This plate holds the thrust bearing of an upright lead screw in a small lift. The screw's axis is the datum (0, 0).

Neighbours:
- Bearing unit, laid on from above: 42 mm square flange, 34 mm spigot 16 mm long, four M4 screws at (±14.85, ±14.85).
- Two 20 mm pillars above and two 20 mm spacers below, at (0, ±68). M6 screws run up through the spacers and this plate into the pillars.
- A threaded M8 sensor at (16, 30), held by a 13 mm nut on each face.

The screw pushes down with about 30 N in normal work, but with up to 600 N if the lift jams. The bearing must sit square and central, since a motor is coupled below. Each machine has two such lifts, and one of them is lowered, assembled, through a deck opening of 64 × 168 mm with 6 mm corner radii, so the plate has to pass it. Indoor air, some silicon dust. We need 80 a year.

Treat it as a beam between the pillars, 136 mm apart, with 600 N in the middle. The moment is 600 × 136 / 4 = 20,400 N mm. The weakest section is across the bearing bore, where 58 − 34 = 24 mm of width remains. At 12 mm thick that gives 35 MPa, which 6061-T6 carries easily.

The outline is 58 × 160 mm with 8 mm corners, so it passes the opening with 3 mm to spare at each side and 4 mm at each end.

It is milled from plate. The 34 mm seat has a 0.5 mm lead-in on top, where the spigot enters, and is masked when the plate is anodised so the fit stays true. The bearing's screws go into M4 threads in the plate. The pillar holes are 6.6 mm clearance, and the sensor has a plain 8.2 mm hole because its nuts set the height.

The part in build123d (millimetres):

```python
"""Lift bearing plate."""

import math
from build123d import *

UP = (0, 0, 1)
DOWN = (0, 0, -1)
MIDDLE = [(0, 0)]


def grid(dx, dy, x=0, y=0):
    """The corners of a rectangle about (x, y); a side of 0 gives a pair."""
    return [(x + i, y + j) for i in sorted({-dx / 2, dx / 2}) for j in sorted({-dy / 2, dy / 2})]


def toward(radius, angle, centre=(0, 0)):
    return centre[0] + radius * math.cos(math.radians(angle)), centre[1] + radius * math.sin(math.radians(angle))


def ring(d, count, start=0, centre=(0, 0)):
    return [toward(d / 2, start + 360 * k / count, centre) for k in range(count)]


CLEAR = {3: 3.4, 4: 4.5, 5: 5.5, 6: 6.6, 8: 9.0}
LIFT_PLATE_T = 12
LIFT_COLUMNS = grid(0, 136)
SUPPORT_SCREWS = ring(42, 4, 45)
HOME_SENSOR_AT = (16, 30)
SUPPORT_D = 34


def at_z(pattern, z):
    return [(x, y, z) for x, y in pattern]


def facing(points, way):
    return [Plane(origin=p, z_dir=way).location for p in points]


def slab(w, h, z, radius=0, centres=MIDDLE, mode=Mode.ADD):
    """Rectangles with round corners, from z[0] to z[1]."""
    with BuildSketch(Plane.XY.offset(z[0])) as outline:
        with Locations(*centres):
            RectangleRounded(w, h, radius) if radius else Rectangle(w, h)
    extrude(outline.sketch, z[1] - z[0], mode=mode)


def boss(points, way, d, length, mode=Mode.ADD):
    with Locations(*facing(points, way)):
        Cylinder(d / 2, length, align=(Align.CENTER, Align.CENTER, Align.MIN), mode=mode)


def drill(points, way, d, depth):
    boss(points, way, d, depth, Mode.SUBTRACT)


def sink(points, way, d, d_below, depth):
    with Locations(*facing(points, way)):
        Cone(d / 2, d_below / 2, depth, align=(Align.CENTER, Align.CENTER, Align.MIN), mode=Mode.SUBTRACT)


def seat_bore(points, way, d, depth):
    """A bore with a lead-in of 0.5 x 45 degrees."""
    drill(points, way, d, depth)
    sink(points, way, d + 1, d - 1, 1)


with BuildPart() as plate:
    slab(58, 160, (0, LIFT_PLATE_T), 8)
    seat_bore(at_z(MIDDLE, LIFT_PLATE_T), DOWN, SUPPORT_D, LIFT_PLATE_T)
    drill(at_z(SUPPORT_SCREWS, 0), UP, 4, LIFT_PLATE_T)
    drill(at_z([HOME_SENSOR_AT], 0), UP, 8.2, LIFT_PLATE_T)
    drill(at_z(LIFT_COLUMNS, 0), UP, CLEAR[6], LIFT_PLATE_T)

result = plate.part
```
